This is the fixed foot of a table-top robot arm, 300 a year, used indoors. Datum: the arm's upright axis at table level, x to the rear.

- Table: M10 threads on a 148 mm square; 6 mm pins at x −76, y ±52.
- Neck on top: Ø150 flange seated 180 high, twelve M4 on Ø140, 4 mm pin at x −70, Ø128 boss 4 mm lower.
- Upright motor, 60 mm square, from 140 high down to 6, axis at x 49.5, inserted from below. Its 103 × 74 plate hangs 157 high by M4 screws at x 93.5 and 114.5, y ±32. It slides 1.5 mm either way in x, set from outside by an M3 screw 143 high. The motor's belt pulley, Ø49, reaches 168 high.
- Connector panel, 108 × 122, at x 143: M4 at y ±48, heights 24, 69 and 114.
- Closing plate under the foot, 2 mm thick: M4 button heads, clear of the table, at x −74.5, y 0; x 0, y ±74.5; x 120, y ±50.5.
- Transport brackets: three M5, 25 apart, 168 high, at y ±78.

Worst loads: tilt about 600 N m, when the shoulder hits its rear stop (14 J taken up in 4 mm, 86 mm from its axis), and 220 N m in work; twist 244 N m, at the end stop.

The base has to be a closed, stiff shell that still swallows a motor from below. That means a hollow wider than some of its openings, so it is sand cast in A356 round one core and milled from five sides.

A round column runs into a rear box. Walls start at about 6 mm. At the top the column thickens inward to a ring about 18 mm wide, because the neck's screws need metal at 70 mm radius. The tilt puts only 4 × 600 / (12 × 0.14) = 1430 N on the worst of them, against the 4 kN and more to which an M4 is tightened.

The foot opening is 138 mm round, with a 90 mm wide extension to x 127, so the 74 mm plate passes with its motor on. Slots in the box roof let the plate slide while its screws are reached from above; their heads lie 5 mm deep. A recess round the opening takes a closing plate. The flats for the transport brackets run out in a 6 mm cove. At the height of the holes a column of 82 mm radius would leave each flat only 50 mm wide, with the outer two holes on its edges, half over the round. The brackets need them 25 apart, so the column has a radius of 83.5 mm there. That makes each flat 2 × √(83.5² − 78²) = 59.6 mm wide. The threads take up 2 × 25 + 5 = 55 mm of it, which leaves 2 mm outside each. That allows for a casting up to 83.5 − √(78² + 27.5²) = 0.8 mm small in radius; on a smaller one the outer rims of these threads begin to run off the flat.

The model, in CadQuery:

```python
"""Base."""

import math
import cadquery as cq

DRAFT = math.tan(math.radians(1.1))  # sand castings
STOCK = 2  # on cast faces that are machined
LEAD_IN = 0.5
TIGHT = 0.02  # grip on a pressed bearing ring, or on a dowel that stays in, taken off the bore
PITCH = {4: 0.7, 5: 0.8}
CLEAR = {3: 3.4, 4: 4.5}
WASHER = {4: (4.3, 9, 0.8)}  # ISO 7089
POINT = 0.5 / math.tan(math.radians(70))  # a drill's point for each mm of its diameter
BELT_SPAN = 49.5
PLATE, SLIDE = 6, 1.5  # motor plates, and how far each slides either way to tighten its belt
FOOT, FOOT_HIGH, FOOT_CORNER, FOOT_BOLTS, FOOT_HOLE = 180, 17, 10, 148, 11
FOOT_DOWELS = [(-76, 52), (-76, -52)]
COLUMN, COLUMN_TOP, COLUMN_WALL = 83.5, 188, 6  # radius at the top, which makes the flats wide enough for their outer holes
BOX_END, BOX_SIDE, BOX_EAVE, BOX_TOP, BOX_RIDGE = 143, 60, 133, 167, 46
FLAT, FLAT_FROM, FLAT_COVE, FLAT_HOLES = 78, 154, 6, [(x, 168) for x in (-25, 0, 25)]
NECK_FLANGE = 150
NECK_SEAT = 180
NECK_BOLTS = (140, 12)
NECK_DOWEL = (-70, 0)
THROAT = 65
THROAT_DEEP = 8
PULLEY_ROOM = (28, 169.5)
J1_MOTOR_FACE = 140
J1_PLATE_WIDE, J1_PLATE_RIB, J1_PLATE_HIGH = 74, 10, 17  # a channel; it hangs by its ribs under the roof of the rear box
J1_PLATE_HOLES = [(x, side * (J1_PLATE_WIDE - J1_PLATE_RIB) / 2) for x in (44, 65) for side in (1, -1)]  # from the motor's axis
ROOF_BOSS, ROOF_SPOT, ROOF_SUNK = 17, 20, 5  # under each of the plate's screws: the boss and its spot face; how deep the head lies in the roof
JACK_SCREW = (3, 30)  # draws the J1 motor back towards the rear wall
HATCH = 69
HATCH_END = 127
HATCH_SIDE = 45
HATCH_LAP = 11
HATCH_DEEP = 5
HATCH_SCREWS = [(-74.5, 0), (0, 74.5), (0, -74.5), (120, 50.5), (120, -50.5)]
PANEL_MID = 69
WINDOW = (86, 102)
PANEL_SCREWS = [(y, z) for y in (-48, 48) for z in (24, 69, 114)]

ROOF_SCREWS = [(BELT_SPAN + x, y) for x, y in J1_PLATE_HOLES]
JACK_AT = (0, J1_MOTOR_FACE + PLATE / 2)


def top(z):
    return cq.Workplane("XY", origin=(0, 0, z))


def under(z):
    """A face that looks down; its local y runs to -Y."""
    return cq.Workplane(cq.Plane(origin=(0, 0, z), xDir=(1, 0, 0), normal=(0, 0, -1)))


def rear(x):
    return cq.Workplane("YZ", origin=(x, 0, 0))


def drafted(outline, parting, end, draft=DRAFT):
    """A prism from the parting to another level. outline(grow) is its section, which narrows away from the parting."""
    wires = [
        outline(-draft * abs(h - parting)).val().moved(cq.Location((0, 0, h)))
        for h in sorted((parting, end))
    ]
    return cq.Workplane(obj=cq.Solid.makeLoft(wires, True))


def turned(profile):
    """A solid about Z from its (radius, z) outline."""
    return cq.Workplane("XZ").polyline(profile).close().revolve(360, (0, 0, 0), (0, 1, 0))


def holes(places, profile):
    """Tools at the points of a workplane that looks out of the metal."""
    tool = turned([(0, 0), *profile]).val()
    return places.eachpoint(lambda loc: tool.moved(loc), True)


def drilled(places, d, depth):
    return holes(places, [(d / 2, 0), (d / 2, -depth), (0, -depth - POINT * d)])


def tapped(places, m, grip):
    """Threads for screws that go in by grip: the tap goes two pitches further, the drill four."""
    pitch, core = PITCH[m], m - PITCH[m]
    return holes(places, [
        (m / 2, 0),
        (m / 2, -grip - 2 * pitch),
        (core / 2, -grip - 2 * pitch),
        (core / 2, -grip - 4 * pitch),
        (0, -grip - 4 * pitch - POINT * core),
    ])


def reamed(places, d, depth):
    """H7 dowel holes with a lead-in."""
    return holes(places, [
        (d / 2 + 0.3, 0),
        (d / 2, -0.3),
        (d / 2, -depth),
        (d / 2 - 0.1, -depth),
        (d / 2 - 0.1, -depth - 1),
        (0, -depth - 1 - POINT * (d - 0.2)),
    ])


def hatch_outline(grow=0):
    r, end, side, corner = HATCH + grow, HATCH_END + grow, HATCH_SIDE + grow, 6 + grow
    x = math.sqrt(r**2 - side**2)
    return (
        cq.Workplane("XY")
        .moveTo(x, side)
        .threePointArc((-r, 0), (x, -side))
        .lineTo(end - corner, -side)
        .tangentArcPoint((corner, corner))
        .lineTo(end, side - corner)
        .tangentArcPoint((-corner, corner))
        .close()
    )


def rear_box(start, end, inset=0):
    """The rear box, with the draft of its sides."""
    side, eave = BOX_SIDE - inset, BOX_EAVE - 0.2 * inset
    low, lean = (FOOT_HIGH if inset else -STOCK), DRAFT * BOX_EAVE / 2
    half = [(side + lean, low), (side - lean, eave), (BOX_RIDGE - 0.65 * inset, BOX_TOP - inset)]
    return (
        rear(start)
        .polyline(half + [(-y, z) for y, z in half[::-1]])
        .close()
        .extrude(end - start)
        .edges("|X and >Z")
        .fillet(3)
    )


def base_outside():
    foot = drafted(
        lambda g: cq.Workplane("XY").rect(FOOT - 2 * FOOT_CORNER, FOOT - 2 * FOOT_CORNER).offset2D(FOOT_CORNER + g),
        -STOCK, FOOT_HIGH,
    ).faces(">Z").edges().fillet(2)
    column = drafted(
        lambda g: cq.Workplane("XY").circle(COLUMN + DRAFT * (COLUMN_TOP - 20) + g),
        -STOCK, COLUMN_TOP,
    )
    return rear_box(0, BOX_END).union(foot).union(column)


def base_room():
    """The inside."""
    wide = COLUMN - COLUMN_WALL
    room = turned([
        (0, FOOT_HIGH),
        (wide + 3, FOOT_HIGH),
        (wide - 2.5, 138),
        (THROAT + 3, 160),
        (THROAT, NECK_SEAT - 2),
        (THROAT - 6, COLUMN_TOP + STOCK),
        (45, COLUMN_TOP + STOCK),
        (43, COLUMN_TOP + 30),
        (0, COLUMN_TOP + 30),
    ])
    pulley = drafted(
        lambda g: cq.Workplane("XY").moveTo(BELT_SPAN, 0).circle(PULLEY_ROOM[0] + g),
        PULLEY_ROOM[1], BOX_EAVE,
    )
    low = J1_MOTOR_FACE + J1_PLATE_HIGH - STOCK
    boss = drafted(lambda g: cq.Workplane("XY").circle(ROOF_BOSS / 2 + g), low, BOX_TOP - 1, -0.05).val()
    return (
        room
        .union(rear_box(20, BOX_END - 7, COLUMN_WALL))
        .union(pulley)
        .union(drafted(hatch_outline, -STOCK, FOOT_HIGH + 1))
        .cut(cq.Workplane("XY").pushPoints(ROOF_SCREWS).eachpoint(lambda loc: boss.moved(loc), True))
    )


ribs, head = J1_MOTOR_FACE + J1_PLATE_HIGH, WASHER[4][1] + 0.7

base = base_outside().cut(base_room())

# underside
base = (
    base
    .cut(under(0).rect(900, 900).extrude(STOCK + 4))
    .cut(hatch_outline(HATCH_LAP).extrude(HATCH_DEEP))
    .cut(tapped(under(HATCH_DEEP).pushPoints(HATCH_SCREWS), 4, 6))
    .cut(drilled(under(0).rarray(FOOT_BOLTS, FOOT_BOLTS, 2, 2), FOOT_HOLE, FOOT_HIGH + 1))
    .cut(reamed(under(0).pushPoints(FOOT_DOWELS), 6, 10))
    .cut(top(ribs - STOCK - 1).pushPoints(ROOF_SCREWS).circle(ROOF_SPOT / 2).extrude(STOCK + 1))
)

# neck: a fine-bored seat with a lead-in, and the throat below it
seat_deep = COLUMN_TOP - NECK_SEAT
base = (
    base
    .cut(turned([
        (0, COLUMN_TOP),
        (NECK_FLANGE / 2 + LEAD_IN, COLUMN_TOP),
        (NECK_FLANGE / 2, COLUMN_TOP - LEAD_IN),
        (NECK_FLANGE / 2, COLUMN_TOP - seat_deep),
        (THROAT + 0.5, NECK_SEAT),
        (THROAT + 0.5, NECK_SEAT - THROAT_DEEP),
        (0, NECK_SEAT - THROAT_DEEP),
    ]))
    .cut(tapped(top(NECK_SEAT).polarArray(NECK_BOLTS[0] / 2, 180 / NECK_BOLTS[1], 360, NECK_BOLTS[1]), 4, 8.5))
    .cut(reamed(top(NECK_SEAT).pushPoints([NECK_DOWEL]), 4 - TIGHT, 6))
)

# roof: the J1 motor slides here to tighten its belt
base = (
    base
    .cut(top(BOX_TOP).pushPoints(ROOF_SCREWS).slot2D(head + 2 * SLIDE, head).extrude(-ROOF_SUNK))
    .cut(
        top(BOX_TOP - ROOF_SUNK)
        .pushPoints(ROOF_SCREWS)
        .slot2D(CLEAR[4] + 2 * SLIDE, CLEAR[4])
        .extrude(-(BOX_TOP - ROOF_SUNK - ribs + 0.5))
    )
)

# rear wall
base = (
    base
    .cut(
        cq.Workplane("YZ", origin=(BOX_END, 0, PANEL_MID))
        .rect(WINDOW[0] - 12, WINDOW[1] - 12)
        .offset2D(6)
        .extrude(-8)
    )
    .cut(tapped(rear(BOX_END).pushPoints(PANEL_SCREWS), 4, 7))
    .cut(drilled(rear(BOX_END).pushPoints([JACK_AT]), CLEAR[JACK_SCREW[0]], 8))
)

# flats for a transport bracket
for way in (-1, 1):
    side = cq.Plane(origin=(0, way * FLAT, 0), xDir=(-way, 0, 0), normal=(0, way, 0))
    flat = (
        cq.Workplane(side)
        .moveTo(0, (FLAT_FROM + COLUMN_TOP + 15) / 2)
        .rect(100, COLUMN_TOP + 15 - FLAT_FROM)
        .extrude(STOCK + 4)
    )
    # the run-out of a flat, by a ball mill
    cove = (
        cq.Workplane("ZY", origin=(40, way * (FLAT + FLAT_COVE), FLAT_FROM))
        .circle(FLAT_COVE)
        .extrude(80)
    )
    base = base.cut(flat).cut(cove).cut(tapped(cq.Workplane(side).pushPoints(FLAT_HOLES), 5, 6))

result = base
```
